Two 16 mm plastic pipes meet at a right angle in this part, which carries hot drinking water at 10 bar and 70 °C, is tested at 15 bar, and must hold either pipe's inner sleeve against a 300 N pull. On each leg, measured from the crossing of the axes, the sleeve has a press-in root with sealing lands of 10.7 mm diameter (14.2 to 15.2 mm) and 11.1 mm (17.2 to 18.2 mm), ends at 13.7 mm, and has a 12.7 mm collar from 19.4 to 20.5 mm with one flat 5.8 mm off the axis, an 11.2 mm tube beyond it and an 8.5 mm bore. A plastic ring also snaps onto each leg, seating at 17.4 mm on a face between 14.6 and 15.3 mm diameter, with an inward catch of 14.0 mm from 17.9 to 18.8 mm and a 14.7 mm bore from there to 21.4 mm; the pipe ends at 21.4 mm and must not touch this part, of which 500,000 are needed a year.

The part needs a smooth bend between two accurate ends. I cast it in phosphor bronze, in sand round a core, and turn each leg in one chucking. The bend is 13 mm outside with a 2.5 mm wall, which leaves an 8 mm waterway, a little under the sleeves' 8.5 mm.

Each socket steps from 11.0 to 10.6 mm, both to H7. The sleeve's smaller land passes the first seat freely, so both lands tighten only over the last millimetre or so.

Outside, a 15.3 mm neck ends in a shoulder at 17.4 mm. A groove of 13.9 mm takes the catch with 0.1 mm of end play, and a 14.6 mm spigot follows, tapered at its nose to lead the catch on.

The sleeve's collar lies in a 12.8 mm pocket. I roll the rim over it to a lip 0.7 mm thick that reaches 0.5 mm inward. It bears on 15.6 mm², so 300 N gives 19 MPa. The body ends at 21.2 mm, 0.2 mm short of the pipe.

The model, in CadQuery:

```python
"""Elbow body."""

from math import radians, tan
import cadquery as cq

BEND_R, BEND_D = 8.8, 13.0
WATERWAY_D = 8.0
BAND_FOOT, BAND_Z, BAND_ANGLE = 9.4, 6.6, 72  # band and pads are alike on the far side
PAD_W, PAD_Z, CAST_R = 4.2, 7.3, 0.6
PAD_H = 1.5
SEAM_W, SEAM_H = 1.4, 0.1  # the parting line, ground to a flat strip
STEP_AT, COLLAR_AT, COLLAR_D, BLEND_R = 9.5, 10.6, 14.2, 1.8
FLARE_AT, FLARE_ANGLE, NECK_D = 13.0, 35, 15.3
SPIGOT_D, NECK_END, NOSE_L = 14.6, 21.2, 0.8  # carries the plastic ring, and ends just short of the pipe
GROOVE_AT, GROOVE_D, GROOVE_W = 17.4, 13.9, 1.5  # its back wall is the plastic ring's seat
POCKET_D, POCKET_L = 12.8, 1.1  # takes the sleeve's collar
LIP_T, LIP_W, LIP_R = 0.7, 0.5, 0.4  # rolled over the collar, it takes the pipe's pull
SEATS, SEAT_D, SEAT_STEP, SEAT_L, SEAT_LEAD = 2, 11.0, 0.4, 3.0, 1.2  # the stepped socket, bored to H7
SLEEVE_BORE = 8.5
SLEEVE_AT = NECK_END - LIP_T - POCKET_L
SOCKET_L = SEATS * SEAT_L
FLARE_END = FLARE_AT + (NECK_D - COLLAR_D) / 2 / tan(radians(FLARE_ANGLE))


def socket():
    """Place along the leg and radius of the socket, from the collar's pocket inward: a lead-in and a seat, twice."""
    marks = [(k * SEAT_L + lead, SEAT_D - k * SEAT_STEP + wider) for k in range(SEATS) for lead, wider in ((0, SEAT_STEP), (SEAT_LEAD, 0))]
    return [(SLEEVE_AT - depth, d / 2) for depth, d in [(0, POCKET_D), *marks, (SOCKET_L, marks[-1][1])]]


def bend_path():
    return (
        cq.Workplane("XY")
        .moveTo(COLLAR_AT, 0)
        .lineTo(BEND_R, 0)
        .tangentArcPoint((0, BEND_R), relative=False)
        .lineTo(0, COLLAR_AT)
    )


def on_both_legs(shape):
    """This shape of the leg along X, and its like along Y."""
    return shape, shape.rotate((0, 0, 0), (0, 0, 1), 90)


def make_casting():
    """The body's solid outside."""
    # Bend, with a flat band on each side and the seam between them
    band_corners = (
        cq.selectors.BoxSelector((-BEND_D, BEND_D / 4, -1), (BEND_D, BEND_D, 1))
        + cq.selectors.BoxSelector((-BEND_D, -BEND_D, -1), (BEND_D, -BEND_D / 4, 1))
    )
    section = (
        cq.Sketch()
        .circle(BEND_D / 2)
        .push([(0, BAND_Z / 2)])
        .trapezoid(BAND_FOOT, BAND_Z, BAND_ANGLE)
        .reset()
        .push([(0, -BAND_Z / 2)])
        .trapezoid(BAND_FOOT, BAND_Z, BAND_ANGLE, angle=180)
        .reset()
        .clean()
        .vertices(band_corners)
        .fillet(CAST_R)
        .reset()
        .rect(BEND_D + 2 * SEAM_H, SEAM_W)
        .clean()
    )
    casting = cq.Workplane("YZ", origin=(COLLAR_AT, 0, 0)).placeSketch(section).sweep(bend_path())

    # Collar, flare and neck
    collar = [(STEP_AT, BEND_D / 2 - 0.1), (COLLAR_AT, COLLAR_D / 2), (FLARE_AT, COLLAR_D / 2)]
    start = (BEND_R, 0)
    side = (
        cq.Sketch()
        .polygon([start, (BEND_R, collar[0][1]), *collar, (FLARE_END, NECK_D / 2), (NECK_END, NECK_D / 2), (NECK_END, 0), start])
        .vertices(cq.selectors.BoxSelector((STEP_AT - 0.1, 1, -1), (FLARE_AT + 0.1, NECK_D, 1)))
        .fillet(BLEND_R)
        .reset()
    )
    neck = cq.Workplane("XY").placeSketch(side).revolve(360, (0, 0, 0), (1, 0, 0))

    # The seam runs on over the collar
    top = [(x, y + SEAM_H) for x, y in [(BEND_R, collar[0][1]), *collar[:2], (FLARE_END, COLLAR_D / 2)]]
    bottom = [(x, -y) for x, y in reversed(top)]
    strip = (
        cq.Sketch()
        .polygon([*top, *bottom, top[0]])
        .vertices(cq.selectors.BoxSelector((STEP_AT - 0.1, -NECK_D, -1), (COLLAR_AT + 0.1, NECK_D, 1)))
        .fillet(BLEND_R)
        .reset()
    )
    seam = cq.Workplane("XY").placeSketch(strip).extrude(SEAM_W / 2, both=True)

    # Marking pads
    pad_foot = cq.Sketch().rect(PAD_W + 2 * PAD_H, PAD_W + 2 * PAD_H).vertices().fillet(CAST_R + PAD_H).reset()
    pads = (
        cq.Workplane("XY", origin=(COLLAR_AT + PAD_W / 2, 0, PAD_Z - PAD_H))
        .placeSketch(pad_foot)
        .extrude(PAD_H, taper=45)
        .faces(">Z")
        .edges()
        .fillet(CAST_R)
        .mirror("XY", union=True)
    )

    for feature in (neck, seam, pads):
        for shape in on_both_legs(feature):
            casting = casting.union(shape)
    return casting


def make_waterway():
    """The cored passage, which widens to the sleeves' bore, with the pocket and socket for each sleeve."""
    waterway = cq.Workplane("YZ", origin=(COLLAR_AT, 0, 0)).circle(WATERWAY_D / 2).sweep(bend_path())
    lip = POCKET_D / 2 - LIP_W
    bore = (
        cq.Workplane("XY")
        .polyline([
            (NECK_END, 0),
            # Each rim is rolled in to a lip
            (NECK_END, lip),
            (NECK_END - LIP_T, lip),
            (NECK_END - LIP_T, POCKET_D / 2),
            # Pocket and socket for the sleeve
            *socket(),
            (SLEEVE_AT - SOCKET_L, SLEEVE_BORE / 2),
            (FLARE_AT, SLEEVE_BORE / 2),
            (COLLAR_AT, WATERWAY_D / 2),
            (COLLAR_AT, 0),
        ])
        .close()
        .revolve(360, (0, 0, 0), (1, 0, 0))
    )
    for shape in on_both_legs(bore):
        waterway = waterway.union(shape)
    return waterway


body = make_casting().cut(make_waterway())

# Groove, spigot and nose for the plastic ring
spigot, rim = SPIGOT_D / 2, POCKET_D / 2 + LIP_T
groove = [(GROOVE_AT, NECK_D), (GROOVE_AT, GROOVE_D / 2), (GROOVE_AT + GROOVE_W, GROOVE_D / 2), (GROOVE_AT + GROOVE_W, spigot)]
turning = (
    cq.Workplane("XY")
    .polyline([*groove, (NECK_END - NOSE_L, spigot), (NECK_END, rim), (NECK_END + 1, rim), (NECK_END + 1, NECK_D)])
    .close()
    .revolve(360, (0, 0, 0), (1, 0, 0))
)
for shape in on_both_legs(turning):
    body = body.cut(shape)

# The rims' outer edges are rounded
result = body.faces(">X or >Y").edges(cq.selectors.RadiusNthSelector(-1)).fillet(LIP_R)
```
